The front of a folding golf trolley: it carries two casters and the foot of the bag, and swings up by 92° for use.

From its pivot axis, hanging folded:

- Pivot: 12 mm shaft through a nose 47.4 mm wide.
- Fold link: 8 mm pin, 31 mm aft and 30 below; 1.3 kN.
- Pivot covers: 3 mm thick, one on each side, 33 mm from the middle, over shaft and link pin.
- Casters: 104 mm either side, 187 below. Their stems run fore and aft, in steel inserts 16 mm across and 26 long, from a face 30 mm aft. Each carries 120 N, three times that at a kerb, 82 mm off its stem.
- Bag arms: 5 mm bolts, fore and aft, 56 mm either side, 45 below, centred 24.5 forward; 26.4 mm between the arm's ears, of which two washers take 1.
- Bag: 30 kg on the front face, 133 below.
- Folded, the trolley rests on the lower edge, 208 below.
- Wet grass, stones. 20,000 a year.

A welded bracket would need many parts. One PA6-GF30 moulding joins all these points.

It is an upside-down T: a beam 248 mm wide for the casters, and an upright that ends in two cheeks beside the nose. The front is a skin, 3.5 mm thick, that the bag can stand on. The rear is open and ribbed, so the tool opens fore and aft. Two slides form the cheeks.

A caster twists its boss with 120 N x 0.082 m = 9.8 N m, and about 30 at a kerb. Diagonal ribs lead from each boss into the beam to take it; their draft thins them from about 2.5 mm at the skin to 1.7 at the open rear. A further rib carries each cheek on into the upright. The bosses are 24 mm across, which leaves 4 mm round the inserts, whose seats are drilled to size.

Lugs for the arms stand 25.2 mm wide on the front. A long slot with a bevelled edge opens the upright.

CAD program (build123d, mm):

```python
"""Front carrier, hanging folded. x runs across, y aft, z up from the ground; the pivot axis lies at y = -437, z = 208."""

import math
from build123d import *

RIB_WALL = 3
DRAFT, LEAST_DRAFT = 0.7, 0.55
MOULDED_PLAY = 0.15
MAST_PIVOT = (-20, 204)
NOSE_PIVOT = (-437, 208)
THROW = (31, -30)  # of mast and carrier alike: the fold linkage is a parallelogram
CASTER_X, CASTER_Y, CASTER_Z = 104, -407, 21
ARM_X = 56
ARM_Y = -461.5
ARM_Z = 163
HINGE_HOLE = 5.3
LINK_PIN_D = 8
NOSE_SHAFT_D = 12
CARRIER_HALF = [(124, 0, 4), (124, 30, 6), (40, 49, 10), (40, 151)]
CARRIER_FACE = [(-434, -1), (-443, 28, 100), (-457, 68, 70), (-446, 110, 100), (-428, 146, 30), (-428, 170)]
CARRIER_SLOT = [(-12, 24, 11), (12, 24, 11), (12, 122, 11), (-12, 122, 11)]
CARRIER_CHEEK = [(-479, 176), (-477, 187), (-464.5, 242, 31), (-421, 242, 26), (-388, 168, 4), (-400, 151), (-430, 150)]
CHEEK_GAP, CHEEK_FACE, SLOT_BEVEL = 24, 33, 2.5
SADDLE = [(-481, 169, 160), (-452, 153, 147), (-428, 146.4, 141.5)]
PIVOT_COVER = [(-475, 188, 4), (-464, 240, 29), (-423, 240, 23), (-392, 174, 5), (-425, 164, 6)]
ARM_EAR = 12.6
ARM_LUG = [(45, 151.5), (56, 149.4), (62, 155, 6), (65, 161.5), (72, 162.5, 1), (60, 173, 10), (45, 178.2)]
SADDLE_BAYS = [(-477.6, -474.1), (-471.1, -463), (-460, -451.9), (-448.9, -441), (-438, -431.4)]
STEM = (CASTER_X, CASTER_Z)
STEM_BOSS_D = 24
INSERT_D = 16
INSERT_LENGTH = 26
CARRIER_RELIEF = [(-400, 53), (-440, 53, 4), (-447, 72, 40), (-438, 108, 60), (-424, 134, 4), (-400, 134)]
BEAM_RIBS = [[(CASTER_X, 33), STEM, (114, 2)], [STEM, (89, 2), (67, 41), (46, 2)], [(38.5, 2), (38.5, 52)], [(31, 2), (9, 26)], [(13, 89.5), (38, 89.5)]]  # the diagonals take the casters' twist
CHEEK_STAY = (26, 30.5, 89, 149)  # a rib that carries each cheek on into the upright


def turn(point, angle):
    c, s = math.cos(math.radians(angle)), math.sin(math.radians(angle))
    return (point[0] * c - point[1] * s, point[0] * s + point[1] * c, *point[2:])


def moved(points, du=0, dv=0):
    return [(p[0] + du, p[1] + dv, *p[2:]) for p in points]


def both(half):
    """A whole outline from its half at u > 0."""
    return [*half, *((-p[0], *p[1:]) for p in reversed(half))]


def oblong(u0, u1, v0, v1, r=0):
    return [(u0, v0, r), (u1, v0, r), (u1, v1, r), (u0, v1, r)]


def place(axis, u, v, h):
    return Vector(*{"x": (h, u, v), "y": (u, h, v), "z": (u, v, h)}[axis])


def path(points, inset=0):
    """The straights (two points) and arcs (three, and the centre) of an outline, moved inward by inset."""
    tips, n = [Vector(p[0], p[1]) for p in points], len(points)
    hand = math.copysign(1, sum(tips[k - 1].cross(tips[k]).Z for k in range(n)))
    ways = [(tips[(k + 1) % n] - tips[k]).normalized() for k in range(n)]
    bends = [math.atan2(ways[k - 1].cross(ways[k]).Z, ways[k - 1].dot(ways[k])) for k in range(n)]
    radii = [p[2] if len(p) > 2 else 0 for p in points]
    legs = [r * math.tan(abs(b) / 2) for r, b in zip(radii, bends)]
    room = [min(1, 0.98 * (tips[(k + 1) % n] - tips[k]).length / max(legs[k] + legs[(k + 1) % n], 1e-9)) for k in range(n)]
    knees = []
    for k in range(n):
        a, b = (Vector(-w.Y, w.X) for w in (ways[k - 1], ways[k]))
        tip, side = tips[k] + (a + b) * (hand * inset / (1 + a.dot(b))), math.copysign(1, bends[k])
        if not radii[k] or abs(bends[k]) < 1e-3:
            knees.append((tip,))
            continue
        r = max(radii[k] * min(room[k - 1], room[k]) - inset * side * hand, 0.3)
        leg = r * math.tan(abs(bends[k]) / 2)
        centre = tip - ways[k - 1] * leg + a * (side * r)
        knees.append((tip - ways[k - 1] * leg, centre + (tip - centre).normalized() * r, centre, tip + ways[k] * leg))
    parts = []
    for k, knee in enumerate(knees):
        if len(knee) > 1:
            parts.append((knee[0], knee[1], knee[3], knee[2]))
        parts.append((knee[-1], knees[(k + 1) % n][0]))
    return parts


def edge_of(part):
    return Edge.make_line(*part) if len(part) == 2 else Edge.make_three_point_arc(*part[:3])


def sketch(points, axis="z", h=0, inset=0):
    return Face(Wire([edge_of([place(axis, p.X, p.Y, h) for p in part]) for part in path(points, inset)]))


def slab(axis, points, h0, h1, inset=0):
    """An outline, extruded square."""
    return Solid.extrude(sketch(points, axis, h0, inset), place(axis, 0, 0, h1 - h0))


def lofted(axis, *sections):
    """A ruled loft through sections (height, outline, inset); planes and cones stay true planes and cones."""
    rings = [[[place(axis, p.X, p.Y, h) for p in part] for part in path(points, inset)] for h, points, inset in sections]
    faces = [Face(Wire([edge_of(part) for part in ring])) for ring in (rings[0], rings[-1])]
    along = place(axis, 0, 0, 1)
    for a, b in (pair for low, high in zip(rings, rings[1:]) for pair in zip(low, high)):
        if len(a) == 2 and abs((a[1] - a[0]).cross(b[0] - a[0]).normalized().dot(b[1] - a[0])) < 1e-7:
            faces.append(Face(Wire.make_polygon([a[0], a[1], b[1], b[0]])))
        elif len(a) == 4 and (b[3] - a[3]).cross(along).length < 1e-7 and (a[0] - a[3]).get_angle(b[0] - b[3]) + (a[2] - a[3]).get_angle(b[2] - b[3]) < 1e-5:
            spin = (a[0] - a[3]).cross(a[1] - a[3])
            faces.append(Face.revolve(Edge.make_line(a[0], b[0]), 2 * (a[0] - a[3]).get_angle(a[1] - a[3]), Axis(a[3], spin)))
        else:
            faces.append(Face.make_surface_from_curves(edge_of(a), edge_of(b)))
    return Solid(Shell(faces))


def lean(depth, draft=DRAFT):
    return abs(depth) * math.tan(math.radians(draft))


def drafted(axis, points, wide, *ends, inset=0, draft=DRAFT):
    """An outline that lies at the height wide and narrows by its draft toward one end or two."""
    return lofted(axis, *((h, points, inset + lean(h - wide, draft)) for h in sorted((wide, *ends))))


def spun(profile, axis="z", at=(0, 0)):
    """A profile (radius, height), revolved."""
    section = Face(Wire([edge_of([place(axis, at[0] + p.X, at[1], p.Y) for p in part]) for part in path(profile)]))
    return Solid.revolve(section, 360, Axis(place(axis, *at, 0), place(axis, 0, 0, 1)))


def rod(axis, at, h0, h1, d):
    return Solid.make_cylinder(d / 2, abs(h1 - h0), Plane(place(axis, *at[:2], min(h0, h1)), z_dir=place(axis, 0, 0, 1)))


def cone(axis, at, root, tip, d, draft=DRAFT):
    """A boss or cored hole of diameter d at its tip, wider by its draft toward the root."""
    return spun([(0, root), (d / 2 + lean(tip - root, draft), root), (d / 2, tip), (0, tip)], axis, at[:2])


def drilled(axis, at, mouth, floor, d):
    """A blind hole that ends in the drill's point."""
    return spun([(0, mouth), (d / 2, mouth), (d / 2, floor), (0, floor + math.copysign(0.3 * d, floor - mouth))], axis, at[:2])


def block(x0, x1, y0, y1, z0, z1):
    return Solid.make_box(x1 - x0, y1 - y0, z1 - z0, Plane((x0, y0, z0)))


def sides(*solids):
    """The solids and their mirror images in x."""
    return [*solids, *(solid.mirror(Plane.YZ) for solid in solids)]


def cut(*solids):
    add(list(solids), mode=Mode.SUBTRACT)


def plain(*solids, less=()):
    """A piece of few features: what stands, less what is taken away."""
    with BuildPart() as piece:
        add(list(solids))
        if less:
            cut(*less)
    return piece.part


REAR_PIN, FRONT_PIN = moved([MAST_PIVOT, NOSE_PIVOT], *THROW)


def carrier_face(inset):
    return slab("x", [*moved(CARRIER_FACE, inset), (-380, 170), (-380, -1)], -130, 130)


def saddle_bays():
    """The pockets between the saddle's ribs, open to the side and below the pivot cover."""
    floor = lofted("y", *((y, [(20, crown + 3.4), (26, crown + 2.9), (45, foot + 3.4), (200, foot), (200, 200), (20, 200)], 0) for y, crown, foot in SADDLE))
    top = lambda y: min(183.5, PIVOT_COVER[0][1] - 0.48 * (y - PIVOT_COVER[0][0]) - 4)
    return [drafted("x", [(y0, 140), (y1, 140), (y1, top(y1)), (y0, top(y0))], 73, CHEEK_GAP + 3.8, draft=LEAST_DRAFT) & floor for y0, y1 in SADDLE_BAYS]


def beam_rib(start, end):
    angle = math.degrees(math.atan2(end[1] - start[1], end[0] - start[0]))
    plan = [turn(p, angle) for p in oblong(-1, math.dist(start, end) + 1, -RIB_WALL / 2, RIB_WALL / 2)]
    return drafted("y", moved(plan, *start), -460, CASTER_Y)


def side_relief(reach=60):
    """The shallow panel in each side of the upright."""
    return slab("x", CARRIER_RELIEF, CARRIER_HALF[-1][0] - 1.1, reach)


def carrier_moulding():
    back, lug = CASTER_Y, (ARM_X, ARM_Z)
    arch = lambda crown, foot: both([(24, crown, 60), (45, foot), (50, foot + 5), (50, 175), (CHEEK_FACE, 187)])
    with BuildPart() as carrier:
        add(drafted("y", both(CARRIER_HALF), back, -460) & carrier_face(0))
        fillet([e for e in carrier.edges() if e.center().Y < back - 5 and e.center().Z < 145 and abs(e.center().X) > 1 and abs((e % 0.5).Y) < 0.9], 3.5)
        add(lofted("y", *((y, arch(crown, foot), 0.4 * k) for k, (y, crown, foot) in enumerate(SADDLE))))
        cut(drafted("y", both(CARRIER_HALF), back + 0.1, -460, inset=RIB_WALL + 0.5) & carrier_face(RIB_WALL + 0.5))
        within = drafted("y", both(CARRIER_HALF), back, -460, inset=1.5)
        ribs = [*(beam_rib(a, b) & within for line in BEAM_RIBS for a, b in zip(line, line[1:])), drafted("y", oblong(*CHEEK_STAY), -460, back)]
        add([solid & carrier_face(2.6) for solid in (drafted("y", CARRIER_SLOT, -460, back, inset=-RIB_WALL), *sides(cone("y", STEM, -460, back, STEM_BOSS_D, LEAST_DRAFT) & within, *ribs))])
        add(sides(slab("x", CARRIER_CHEEK, CHEEK_GAP - 1, CHEEK_FACE)))
        cut(*sides(cone("y", lug, -490, ARM_Y - ARM_EAR, 20), cone("y", lug, -420, ARM_Y + ARM_EAR, 20)))
        add(sides(drafted("y", ARM_LUG, ARM_Y + ARM_EAR, ARM_Y - ARM_EAR)))
        cut(*sides(*saddle_bays(), *(drafted("x", oblong(y0, y1, 140, 165), 73, 50, draft=LEAST_DRAFT) for y0, y1 in SADDLE_BAYS[1:3])))
        window = slab("x", [(-490, 175.3), (-480, 174.8), (-466, 165.8, 30), (-450, 157.6, 40), (-429, 150.7), (-380, 150), (-380, 260), (-490, 260)], -40, 40)
        cut(window & drafted("y", oblong(-CHEEK_GAP - 0.6, CHEEK_GAP + 0.6, 100, 300), -380, -490, draft=LEAST_DRAFT), drafted("y", CARRIER_SLOT, -462, back + 1, inset=-0.7))
        chamfer([e for e in carrier.edges() if abs(e.center().X) < 13 and 20 < e.center().Z < 125 and e.center().Y < -435 and abs((e % 0.5).Y) < 0.9], SLOT_BEVEL)
        cut(*sides(drafted("x", PIVOT_COVER, 60, CHEEK_FACE, inset=-0.8), drafted("x", PIVOT_COVER, CHEEK_FACE, CHEEK_GAP + 3.6, inset=0.8).cut(cone("x", NOSE_PIVOT, 20, 50, 19), cone("x", FRONT_PIN, 20, 50, 15), block(0, 50, FRONT_PIN[0] - 5, FRONT_PIN[0] + 6.5, 160, FRONT_PIN[1]))))
        cut(*sides(drafted("x", [(-428.4, 151.6), (-402, 153), (-391, 168.2), (-392, 170.6), (-405, 170), (-410, 166), (-428.4, 161)], 60, CHEEK_GAP + 3.6)))
        cut(rod("x", NOSE_PIVOT, -40, 40, NOSE_SHAFT_D + MOULDED_PLAY), rod("x", FRONT_PIN, -40, 40, LINK_PIN_D + MOULDED_PLAY))
        cut(*sides(cone("y", STEM, back, -450, INSERT_D - 1.5, LEAST_DRAFT) & carrier_face(RIB_WALL), side_relief()))
    return carrier.part


result = plain(carrier_moulding(), less=sides(rod('y', (ARM_X, ARM_Z), -490, -440, HINGE_HOLE), drilled('y', STEM, CASTER_Y, CASTER_Y - INSERT_LENGTH, INSERT_D)))
```
